We need 80 equipment trays a year, one for each half of a robot base. Datum: the pivot axis at the machine's midplane, x along the side rail, y outward, z up; sizes in mm.

- Rail: inner face y = 184, underside z = −31.75, slots for locating at x = ±163.6, z = 0, 20 high by 4.
- Pivot bush: 25 across, held in a 38 square plate that is welded to the inner side's face at y = 8.6; 27 opening behind it on the axis; 1.2 kN radial.
- Stop anvils: on the inner edge, z = 19.
- Travel stops: x = ±140, M6 at z = −8, 6 dowel at z = 8.
- Motor guards: at x = ±165.1, M5 at y = 62 and 122, z = −7.
- Battery, 5.1 kg: supports at (±75, 32) and (±75, 162); strap M5 at (±107, 109).
- Deck, 27 kg, on the far half alone: M6, 280 by 100 about (0, 90).
- Electronics, M3: near half's board, 52 by 52 about (−127, 60), and motor driver, 58 by 44 about (52, 98); far half's terminal strip, (−32 ± 22, 98); battery socket in both, (106, 60 ± 12.5).
- Grommets, 13: ends (y 168, z −5); inner side x = −32 and −50, z = −8.

Splash must drain.

The rail already makes one side, so the tray needs only a floor and three walls. One blank of 3.04 mm 5052-H32, laser cut and folded three times with a 4 mm inside radius, gives all four. This alloy folds and welds well.

The outside is 330.2 mm long and 50.8 mm high, which brings the underside level with the rail's and the inner edge to the anvils. Above the folds the walls widen until 0.5 mm is left at each corner, and that gap is welded shut. Tongues 16 mm high on the end walls enter the rail's slots and set the tray roughly for welding. They leave up to 0.5 mm of play each way along the rail and 1.3 mm in height, so a fixture must hold the tray true.

The bush's load comes through its plate and meets the inner wall on edge, where the sheet is stiff. The strap's holes are 6.4 mm for clinch nuts, and the board's four are 4.2 mm for clinched standoffs. The two of these at x = −153 end 3 mm from the fold, where twice the sheet, 6 mm, is the usual least, so folding could pull them oval and spoil the standoffs' grip if they were cut to size in the blank. The laser therefore cuts these two at only 3 mm, and they are drilled to 4.2 mm after folding. The model shows the finished tray, with both at 4.2 mm, so the blank's cutting file takes 3 mm for them instead. The floor's other holes are clearance holes. One hole pattern serves both halves, so each tray keeps unused floor holes, and these drain it.

CAD program (build123d, mm):

```python
"""Tray."""

from build123d import *

SHEET = 3.04
SHEET_BEND = 4
CLEAR = {3: 3.4, 5: 5.5, 6: 6.6, 8: 8.5}
RAIL = 63.5
RAIL_IN = 184
TRAY_X, TRAY_IN, TRAY_H = 165.1, 8.6, 50.8
TRAY_BOTTOM = -RAIL / 2
TRAY_TOP = TRAY_BOTTOM + TRAY_H
CORNER_GAP, CORNER_RELIEF = 0.5, 2
TENON_H = 16
TENON_L = 3
GROMMET_HOLE = 13
END_GROMMET = (168, -5)  # (y, z) in the end walls
MID_GROMMET_X, MID_GROMMET_Z = {"motors": -32, "battery": -50}, -8  # in the inner wall, for the two pairs that cross the pivot
CLINCH_HOLE = 6.4
STANDOFF_HOLE = 4.2  # as finished; the two by the end wall's fold are laser cut at 3 and drilled after folding
DECK_HOLES, DECK_AT = (280, 100), (0, 90)  # M6, for the posts of the user's deck; it stands on the far tray alone, so the pivot stays free
CENTRE_BUSH_HOLE = 27
STOP_X = 140
STOP_SCREW_Z = -8
DOWEL_Z = 8
DOWEL_HOLE = 6.1
STRAP_Y = 109
STRAP_SCREW_X = 107
GUARD_SCREW_Y, GUARD_SCREW_Z = (62, 122), -7  # driven from inside the tray, between the risers
BOARD_AT = (-127, 60)
BOARD_HOLES = (52, 52)
DRIVER_HOLES = (44, 58)
DRIVER_AT = (52, 98)  # in the shelter of the near battery, its terminals toward the shaft
STRIP_HOLES = 44
STRIP_AT = (MID_GROMMET_X["motors"], DRIVER_AT[1])
PACK_SOCKET_AT = (106, 60)
CHARGE_SCREWS = 25
TOP = (Align.CENTER, Align.CENTER, Align.MAX)


def plane_y(y):
    """A sketch plane across y, with (x, z) as its coordinates; it looks inward."""
    return Plane.XZ.offset(-y)


def grid(size, centre=(0, 0)):
    return [(centre[0] + i * size[0] / 2, centre[1] + k * size[1] / 2) for i, k in ((1, 1), (-1, 1), (-1, -1), (1, -1))]


def outline(points, plane=Plane.XZ):
    """A sketch through (u, v) corners; a third number rounds that corner."""
    with BuildSketch(plane) as sketch:
        with BuildLine():
            Polyline(*[p[:2] for p in points], close=True)
        make_face()
        for u, v, radius in (p for p in points if len(p) == 3):
            fillet(sketch.vertices().sort_by_distance((u, v, 0))[0], radius)
    return sketch.sketch


def skins(line, thickness, radius):
    """The left and the right face of a sheet whose left face follows the line, bent to that inside radius."""
    ways = [(Vector(b) - Vector(a)).normalized() for a, b in zip(line, line[1:])]
    left, right = [], []
    for point, before, after in zip(line, [ways[0], *ways], [*ways, ways[-1]]):
        mitre = (before + after) * (thickness / (1 + before.dot(after)))
        turn = before.cross(after).Z
        radii = [(), ()] if abs(turn) < 1e-9 else [(radius,), (radius + thickness,)][:: 1 if turn > 0 else -1]
        left.append((*point, *radii[0]))
        right.append((point[0] + mitre.Y, point[1] - mitre.X, *radii[1]))
    return left, right


def bent(line, thickness, radius, plane=Plane.XZ):
    left, right = skins(line, thickness, radius)
    return outline(left + right[::-1], plane)


MORTISES = [(end * (TRAY_X - SHEET / 2), 0) for end in (-1, 1)]
TRAY_BEND = SHEET + SHEET_BEND
TRAY_SHOULDER = TRAY_BOTTOM + TRAY_BEND + CORNER_RELIEF
INNER_WALL_X, END_WALL_Y = TRAY_X - SHEET - CORNER_GAP, TRAY_IN + SHEET
INNER_WALL_HOLES = [(0, 0, CENTRE_BUSH_HOLE), *[(x, MID_GROMMET_Z, GROMMET_HOLE) for x in MID_GROMMET_X.values()],
                    *[(end * STOP_X, STOP_SCREW_Z, CLEAR[6]) for end in (-1, 1)]]
DOWEL_HOLES = [(end * STOP_X, DOWEL_Z, DOWEL_HOLE) for end in (-1, 1)]
DRIVER_SCREWS = grid(DRIVER_HOLES[::-1], DRIVER_AT)
STRIP_SCREWS = [(STRIP_AT[0] + side * STRIP_HOLES / 2, STRIP_AT[1]) for side in (-1, 1)]
PACK_SCREWS = [(PACK_SOCKET_AT[0], PACK_SOCKET_AT[1] + side * CHARGE_SCREWS / 2) for side in (-1, 1)]
CLINCH_HOLES = [*[(end * STRAP_SCREW_X, STRAP_Y, CLINCH_HOLE) for end in (-1, 1)], *[(*at, STANDOFF_HOLE) for at in grid(BOARD_HOLES, BOARD_AT)]]
FLOOR_HOLES = [*[(*at, CLEAR[3]) for at in DRIVER_SCREWS + STRIP_SCREWS + PACK_SCREWS],
               *[(*at, CLEAR[6]) for at in grid(DECK_HOLES, DECK_AT)]]  # six or more stay open in each tray, and drain it

floor_x, floor_y = TRAY_X - TRAY_BEND, TRAY_IN + TRAY_BEND
with BuildPart() as tray:
    # Floor with both end walls, then the inner wall; the rail closes the fourth side.
    section = [(TRAY_X, TRAY_TOP), (TRAY_X, TRAY_BOTTOM), (-TRAY_X, TRAY_BOTTOM), (-TRAY_X, TRAY_TOP)]
    extrude(bent(section, SHEET, SHEET_BEND, plane_y(RAIL_IN)), RAIL_IN - floor_y, dir=(0, -1, 0))
    section = [(floor_y + SHEET, TRAY_BOTTOM), (TRAY_IN, TRAY_BOTTOM), (TRAY_IN, TRAY_TOP)]
    extrude(bent(section, SHEET, SHEET_BEND, Plane.YZ), floor_x, both=True)
    # Above the bends the walls widen to meet; these corners are welded shut inside, and drawn with their gap
    with Locations((0, TRAY_IN + SHEET / 2, TRAY_TOP)):
        Box(2 * INNER_WALL_X, SHEET, TRAY_TOP - TRAY_SHOULDER, align=TOP)
    with Locations(*[(end * (TRAY_X - SHEET / 2), (END_WALL_Y + RAIL_IN) / 2, TRAY_TOP) for end in (-1, 1)]):
        Box(SHEET, RAIL_IN - END_WALL_Y, TRAY_TOP - TRAY_SHOULDER, align=TOP)
    with Locations(*[(x, RAIL_IN + TENON_L / 2, z) for x, z in MORTISES]):
        Box(SHEET, TENON_L, TENON_H)
    with BuildSketch(plane_y(TRAY_IN)):
        for x, z, d in INNER_WALL_HOLES + DOWEL_HOLES:
            with Locations((x, z)):
                Circle(d / 2)
    extrude(amount=-SHEET, mode=Mode.SUBTRACT)
    with BuildSketch(Plane.YZ):
        with Locations(END_GROMMET):
            Circle(GROMMET_HOLE / 2)
        with Locations(*[(y, GUARD_SCREW_Z) for y in GUARD_SCREW_Y]):
            Circle(CLEAR[6] / 2)
    extrude(amount=TRAY_X, both=True, mode=Mode.SUBTRACT)
    with BuildSketch(Plane.XY.offset(TRAY_BOTTOM)):
        for x, y, d in CLINCH_HOLES + FLOOR_HOLES:
            with Locations((x, y)):
                Circle(d / 2)
    extrude(amount=SHEET, mode=Mode.SUBTRACT)

result = tray.part
```
